A take-out robot stands on a hollow riser on a moulding machine's platen. Two identical pieces, turned 180° to each other, form the riser's walls.

- They join two horizontal steel plates, each 15 mm thick, whose facing sides are 117 mm apart. The lower is 380 × 220 mm, the upper 384 × 184 mm.
- From the common centre, the lower plate has M16 screws at x = −145, 0 and 145, y = ±88 mm. Their 24 mm heads are tightened from the side.
- The upper plate has M16 threads at x = ±145, y = ±70 mm; screw ends may stand 2 mm out below. Walls must stay inside y = ±62 mm.
- The pair carries 175 kg and tilting moments of 4 kN m about y and 1.5 kN m about x.
- Indoors, with oil mist.
- 600 pieces a year.

Four separate walls would need four corner seams. An L-shaped shell gives one long and one short wall, so a pair closes the box with only two.

I laser-cut 6 mm S235, which welds readily to the plates, and bend it once with an 8 mm inside radius. The long wall is 330 mm. The short one reaches 110 mm across, 6 mm less than the box's width of 116 mm, so its end butts against the inside of the other shell's long wall.

The outer faces lie at y = ±58 mm. That leaves 4 mm to the upper M16 screws and 18 mm to the heads below. The height is the full 117 mm between the plates.

Bending gives 4,000,000 / 416,000 + 1,500,000 / 226,000 = 16 N/mm² in the box, which is low for this steel. All cut edges get a 0.3 mm chamfer for handling and paint.

The part in build123d (millimetres):

```python
"""Riser shell."""

import math
from types import SimpleNamespace as Size
from build123d import *

RISER = Size(length=330, width=116, height=117, t=6, bend=8)
EDGE_BREAK = 0.3  # dressed by hand on laser-cut and sawn pieces that are too large to tumble
Z = Vector(0, 0, 1)


def outline(corners):
    """A polygon with the corners' radii."""
    with BuildSketch(mode=Mode.PRIVATE) as sketch:
        Polygon(*[c[:2] for c in corners], align=None)
        for a, b, radius in (c for c in corners if len(c) == 3):
            fillet(sketch.vertices().sort_by_distance((a, b, 0))[0], radius)
    return sketch.sketch


def beside(line, by):
    """An open row of corners moved to its left; the radii keep their centres."""
    points = [Vector(*c[:2]) for c in line]
    ways = [(b - a).normalized() for a, b in zip(points, points[1:])]
    moved = []
    for corner, point, before, after in zip(line, points, ways[:1] + ways, ways + ways[-1:]):
        spot = point + Z.cross(before + after) * (by / (1 + before.dot(after)))
        moved.append((spot.X, spot.Y, *[radius - math.copysign(by, before.cross(after).Z) for radius in corner[2:]]))
    return moved


def folded(line, t):
    """The section of a bent sheet, which lies to the left of the line."""
    return outline(list(line) + beside(line, t)[::-1])


def across(size):
    return -size / 2, size / 2


def break_edges(sheet, t):
    """Chamfers the outline and the openings on both sides of a sheet; its cut faces are those no wider than it is thick."""
    rims = [edge for face in sheet.faces() if 2 * face.area < t * sum(e.length for e in face.edges()) for edge in face.edges()]
    chamfer([edge for edge in rims if rims.count(edge) == 1], EDGE_BREAK)


(x0, x1), (y0, y1) = across(RISER.length), across(RISER.width)
with BuildPart() as shell:
    with BuildSketch():
        add(folded([(x0, y1 - RISER.t), (x0, y0, RISER.bend + RISER.t), (x1, y0)], RISER.t))
    extrude(amount=RISER.height)
    break_edges(shell, RISER.t)

result = shell.part
```
